Closes the case of a belt-worn drive unit. Ten a year; the workshop opens it for service.

Datum: middle of the case's rim, x along its 120 mm side, y along its 132 mm side.
- Case: 120 x 132 mm outside, corners R6, walls 1.6 mm. M3 inserts in corner bosses 8 mm across at x ±55.5, y ±61.5.
- The wall at x = +60 has an open notch 38.1 mm wide, centred at y = 19.6. Through it passes a round-ended nose, 37.5 mm wide and 18 mm high, with its middle 19 mm below the rim. The lid has to close the gap above the nose.
- A belt clip bolts on outside with two M3 screws at x = 42, y = ±8, put in from within. The whole unit, about half a kilogram, hangs on it.
- A foam pad on the inside presses on the battery.
- Indoors, dry, worn against clothing.

The lid closes the box, plugs a notch and carries the belt clip. PETG filament printing gives plate, lip and tongue in one piece without tooling.

The plate is 2 mm thick and matches the case's outline, with a 0.6 mm chamfer on the outer edge for the wearer's side. A lip 2 mm deep and 1.5 mm thick locates it inside the walls with 0.3 mm of play. It is broken at the corner bosses and at the notch.

There a tongue as thick as the wall, 37.5 mm wide, reaches 16 mm down. Its lower edge is cut to the nose's round top with 0.3 mm of play, so it fills the notch's corners as well. An open notch with a tongue lets the drive be lifted out without unthreading anything from the wall.

Six 3.4 mm holes take the M3 screws. The lid prints on its outer face, with lip and tongue upward, and so needs no supports.

The part in FreeCAD (millimetres):

```python
"""Lid."""

import FreeCAD as App
import Part
from FreeCAD import Vector

CASE_L, CASE_W, CASE_H, CASE_R = 120, 132, 40, 6
WALL, FLOOR, LID_T, LIP_H, LIP_T, SLIP = 1.6, 2, 2, 2, 1.5, 0.3
LID_BOSS_D, LID_SCREW_INSET = 8, 4.5
LID_SCREWS = [(x * (CASE_L / 2 - LID_SCREW_INSET), y * (CASE_W / 2 - LID_SCREW_INSET)) for x in (-1, 1) for y in (-1, 1)]
M3_CLEAR = 3.4
PANEL_Z = (CASE_H + FLOOR) / 2
CLIP_X = 42
CLIP_SCREW_Y = 8
SPOOL_GAP = 2.3
GROOVES = {"closing": (12, 1, 5), "opening": (10, 21, 24)}  # barrel diameter, from, to
BLOCK_Y = (4.5, 41)
SPOOL_Y = BLOCK_Y[0] + SPOOL_GAP
LINE_Y = {name: SPOOL_Y + (start + end) / 2 for name, (_, start, end) in GROOVES.items()}
NOSE_R = 9
FORK_PITCH = LINE_Y["opening"] - LINE_Y["closing"]


def case_outline(inset):
    r = CASE_R - inset
    x, y = CASE_L / 2 - CASE_R, CASE_W / 2 - CASE_R
    corners = [(x, y, 0), (-x, y, 90), (-x, -y, 180), (x, -y, 270)]
    arcs = [Part.makeCircle(r, Vector(cx, cy, 0), Vector(0, 0, 1), a, a + 90) for cx, cy, a in corners]
    edges = []
    for arc, following in zip(arcs, arcs[1:] + arcs[:1]):
        edges += [arc, Part.makeLine(arc.Vertexes[-1].Point, following.Vertexes[0].Point)]
    return Part.Face(Part.Wire(edges))


def nose_section(x, play=0):
    r = NOSE_R + play
    y1, y2 = NOSE_Y - FORK_PITCH / 2, NOSE_Y + FORK_PITCH / 2
    low, high = PANEL_Z - r, PANEL_Z + r
    edges = [
        Part.makeLine(Vector(x, y1, low), Vector(x, y2, low)),
        Part.Arc(Vector(x, y2, low), Vector(x, y2 + r, PANEL_Z), Vector(x, y2, high)).toShape(),
        Part.makeLine(Vector(x, y2, high), Vector(x, y1, high)),
        Part.Arc(Vector(x, y1, high), Vector(x, y1 - r, PANEL_Z), Vector(x, y1, low)).toShape(),
    ]
    return Part.Face(Part.Wire(edges))


NOSE_Y, NOSE_W = (LINE_Y["closing"] + LINE_Y["opening"]) / 2, FORK_PITCH + 2 * NOSE_R

lid = case_outline(0).extrude(Vector(0, 0, LID_T))
lid = lid.makeChamfer(0.6, [e for e in lid.Edges if e.BoundBox.ZMin > LID_T - 0.01])

# the lip, broken at the corner bosses and the tongue
lip = case_outline(WALL + SLIP).extrude(Vector(0, 0, -LIP_H))
lip = lip.cut(case_outline(WALL + SLIP + LIP_T).extrude(Vector(0, 0, -LIP_H)))
gap = LID_BOSS_D + 2
for x, y in LID_SCREWS:
    lip = lip.cut(Part.makeBox(gap, gap, LIP_H, Vector(x - gap / 2, y - gap / 2, -LIP_H)))
lip = lip.cut(Part.makeBox(gap, NOSE_W + 2, LIP_H, Vector(CASE_L / 2 - gap / 2, NOSE_Y - NOSE_W / 2 - 1, -LIP_H)))

# the tongue that shuts the notch over the nose
tongue_h = CASE_H - PANEL_Z - NOSE_R / 3
tongue = Part.makeBox(WALL, NOSE_W, tongue_h, Vector(CASE_L / 2 - WALL, NOSE_Y - NOSE_W / 2, -tongue_h))
nose = nose_section(CASE_L / 2, SLIP).extrude(Vector(-WALL, 0, 0))
tongue = tongue.cut(nose.translated(Vector(0, 0, -CASE_H)))

lid = lid.multiFuse([lip, tongue]).removeSplitter()

for x, y in LID_SCREWS + [(CLIP_X, CLIP_SCREW_Y), (CLIP_X, -CLIP_SCREW_Y)]:
    lid = lid.cut(Part.makeCylinder(M3_CLEAR / 2, LID_T + LIP_H + 2, Vector(x, y, -LIP_H - 1)))

result = lid
Part.show(result)
```
